Two battery packs, each 90 x 200 x 64 mm and 2.5 kg, ride side by side in a recess in the top of a spraying drone's tank, and this part must let one person slide them in from the rear and hold them in flight; 500 are needed a year. Heights count from the recess's floor, x runs to the right as seen from the front, and y rearward, both from the drone's centre: the recess is 196 mm wide at its floor, from which each side wall leans outward by 3°, starts at y = -30 and is open behind, a housing covers it at 74 mm, and M4 inserts lie in the floor at x = ±62, y = 0 and 104. From y = 126 on, the floor is open over a width of 148 mm, and there a 0.39 kg pump and a small flow meter must hang, with M3 threads at x = -44 and 20, y = 188 and 212, and at x = 54, y = 186 and 210; a 25 mm webbing strap has to be anchored too.

One folded sheet can be floor, guide and bracket. At 500 a year it is laser-cut and bent from 1.9 mm 5052, which bends without cracking, then anodised.

The side flanges stand 184 mm apart, 4 mm more than the two packs. They end in inward lips that reach 10 mm over the packs and leave 67.5 mm of height: 64 for a pack, 3 for a foam pad and 0.5 of play. The whole tray is 71.3 mm high, under the housing at 74. At the rear the flanges flare out by 20° to lead the packs in.

A 36 mm front flange stops the packs, and slots of 30 x 3 mm in the sides anchor the strap that draws them against it.

The floor runs back to y = 232, out over the opening, so pump and meter hang from it. Windows save weight.

CAD program (FreeCAD, mm):

```python
"""Battery tray. The packs slide in from behind under the lips, and the strap draws them against the front flange."""

import math
import FreeCAD as App
import Part
from FreeCAD import Vector

CLEAR = {3: 3.4, 4: 4.5, 5: 5.5, 6: 6.6, 8: 8.4}  # clearance holes by thread
PLATE_ROUND = 8
TRAY_W, TRAY_TO, TRAY_T, TRAY_BEND, FLANGE_H, FLANGE_ROUND, FLANGE_SPAN = 160, 232, 1.9, 2, 36, 6, (-8, 170)
TRAY_SCREWS = [(x, y) for x in (-62, 62) for y in (0, 104)]
PACK = (90, 200, 64)
PACK_Y = 82
PACK_PLAY = 0.8
PAD_T = 3
STRAP_Z = 32
STRAP_Y = 154
STRAP_SLOT = (3, 27)
WEBBING = 1.2
LIP_W, FLARE_L, FLARE_ANGLE, FLARE_SPAN = 10, 12, 20, (16, 58)
PUMP_X = -12
PUMP_SCREWS = [(PUMP_X + x, y) for x in (-32, 32) for y in (188, 212)]
METER_X = 54
METER_Y = 198
METER_SCREWS = [(METER_X, METER_Y + y) for y in (-12, 12)]

X, Y, Z = Vector(1, 0, 0), Vector(0, 1, 0), Vector(0, 0, 1)


def polar(radius, degrees, side=0):
    """A point at that radius and angle, moved to the left of the ray by side."""
    c, s = math.cos(math.radians(degrees)), math.sin(math.radians(degrees))
    return radius * c - side * s, radius * s + side * c


def both_sides(half):
    return [*half, *[(-x, y) for x, y in reversed(half)]]


def window(length, width, height, corner):
    """A box from its low corner, with the four edges along its shortest side rounded."""
    box = Part.makeBox(length, width, height, corner)
    depth = min(length, width, height)
    return box.makeFillet(PLATE_ROUND, [e for e in box.Edges if abs(e.Length - depth) < 1e-6])


TRAY_WINDOWS, TRAY_WINDOW = [(x, 54) for x in (-40, 40)], (50, 64)
TRAY_SIDE, TRAY_FRONT = PACK[0] + WEBBING + PACK_PLAY - TRAY_BEND, PACK_Y - PACK[1] / 2 - WEBBING + TRAY_BEND  # where the bends start
SIDE_H = 2 * TRAY_T + PAD_T + PACK[2] + 0.5  # the side flanges' lips lie just over the packs
SIDE_WINDOWS, SIDE_WINDOW = (30, 104), (58, 38)


def tray_floor():
    half = [(TRAY_W / 2, TRAY_FRONT), *[(TRAY_SIDE, y) for y in FLANGE_SPAN], (TRAY_W / 2, FLANGE_SPAN[1] + 10), (TRAY_W / 2, TRAY_TO)]
    corners = [Vector(x, y, 0) for x, y in both_sides(half)]
    floor = Part.Face(Part.makePolygon(corners + corners[:1])).extrude(Z * TRAY_T)
    rear_corners = [e for e in floor.Edges
                    if e.CenterOfMass.y > TRAY_TO - 0.01 and abs(e.CenterOfMass.x) > TRAY_W / 2 - 0.01]
    floor = floor.makeFillet(PLATE_ROUND, rear_corners)
    w, h = TRAY_WINDOW
    openings = [window(w, h, TRAY_T, Vector(x - w / 2, y - h / 2, 0)) for x, y in TRAY_WINDOWS]
    for d, places in ((4, TRAY_SCREWS), (3, PUMP_SCREWS + METER_SCREWS)):
        for x, y in places:
            openings.append(Part.makeCylinder(CLEAR[d] / 2, TRAY_T, Vector(x, y, 0)))
    return floor.cut(openings)


def bent_leg(root, along, toward, angle, straight):
    """The section of a bend and the leg after it. The sheet arrives at root with its underside, running along, and turns toward."""
    outside = TRAY_BEND + TRAY_T

    def at(radius, degrees, side=0):
        u, v = polar(radius, degrees, side)
        return root + along * u + toward * (outside + v)

    end = angle - 90
    middle = angle / 2 - 90
    return Part.Face(Part.Wire([
        Part.Arc(at(outside, -90), at(outside, middle), at(outside, end)).toShape(),
        Part.makeLine(at(outside, end), at(outside, end, straight)),
        Part.makeLine(at(outside, end, straight), at(TRAY_BEND, end, straight)),
        Part.makeLine(at(TRAY_BEND, end, straight), at(TRAY_BEND, end)),
        Part.Arc(at(TRAY_BEND, end), at(TRAY_BEND, middle), at(TRAY_BEND, -90)).toShape(),
        Part.makeLine(at(TRAY_BEND, -90), at(outside, -90)),
    ]))


def front_flange():
    root = Vector(-TRAY_W / 2, TRAY_FRONT, 0)
    flange = bent_leg(root, -Y, Z, 90, FLANGE_H - TRAY_BEND - TRAY_T).extrude(X * TRAY_W)
    top_corners = [e for e in flange.Edges
                   if e.CenterOfMass.z > FLANGE_H - 0.01 and abs(e.CenterOfMass.x) > TRAY_W / 2 - 0.01]
    return flange.makeFillet(FLANGE_ROUND, top_corners)


def side_openings():
    """Windows and the strap's slot of a side flange, by y and height."""
    depth = 2 * (TRAY_BEND + TRAY_T)
    w, h = SIDE_WINDOW
    openings = [window(depth, w, h, Vector(TRAY_SIDE, y - w / 2, SIDE_H / 2 - h / 2)) for y in SIDE_WINDOWS]
    r, reach = STRAP_SLOT[0] / 2, STRAP_SLOT[1] / 2
    a = Vector(TRAY_SIDE, STRAP_Y - r, STRAP_Z - reach)
    b = Vector(TRAY_SIDE, STRAP_Y + r, STRAP_Z - reach)
    c = Vector(TRAY_SIDE, STRAP_Y + r, STRAP_Z + reach)
    d = Vector(TRAY_SIDE, STRAP_Y - r, STRAP_Z + reach)
    slot = Part.Wire([
        Part.Arc(a, Vector(TRAY_SIDE, STRAP_Y, STRAP_Z - reach - r), b).toShape(),
        Part.makeLine(b, c),
        Part.Arc(c, Vector(TRAY_SIDE, STRAP_Y, STRAP_Z + reach + r), d).toShape(),
        Part.makeLine(d, a),
    ])
    openings.append(Part.Face(slot).extrude(X * depth))
    return openings


def side_flange():
    """The right one. Its lip holds a pack down, and its rear end flares out to the bay's wall."""
    outside, (front, rear) = TRAY_BEND + TRAY_T, FLANGE_SPAN
    run = Y * (front - rear)
    wall = bent_leg(Vector(TRAY_SIDE, rear, 0), X, Z, 90, SIDE_H - 2 * outside).extrude(run)
    lip = bent_leg(Vector(TRAY_SIDE + outside, rear, SIDE_H - outside), Z, -X, 90, LIP_W).extrude(run)
    flare = bent_leg(Vector(TRAY_SIDE + TRAY_BEND, rear, FLARE_SPAN[0]), Y, X, FLARE_ANGLE, FLARE_L).extrude(Z * (FLARE_SPAN[1] - FLARE_SPAN[0]))
    return wall.multiFuse([lip, flare]).removeSplitter().cut(side_openings())


front, side = front_flange(), side_flange()
tray = tray_floor().multiFuse([front, side, side.mirror(Vector(0, 0, 0), X)])

result = tray.removeSplitter()
Part.show(result)
```
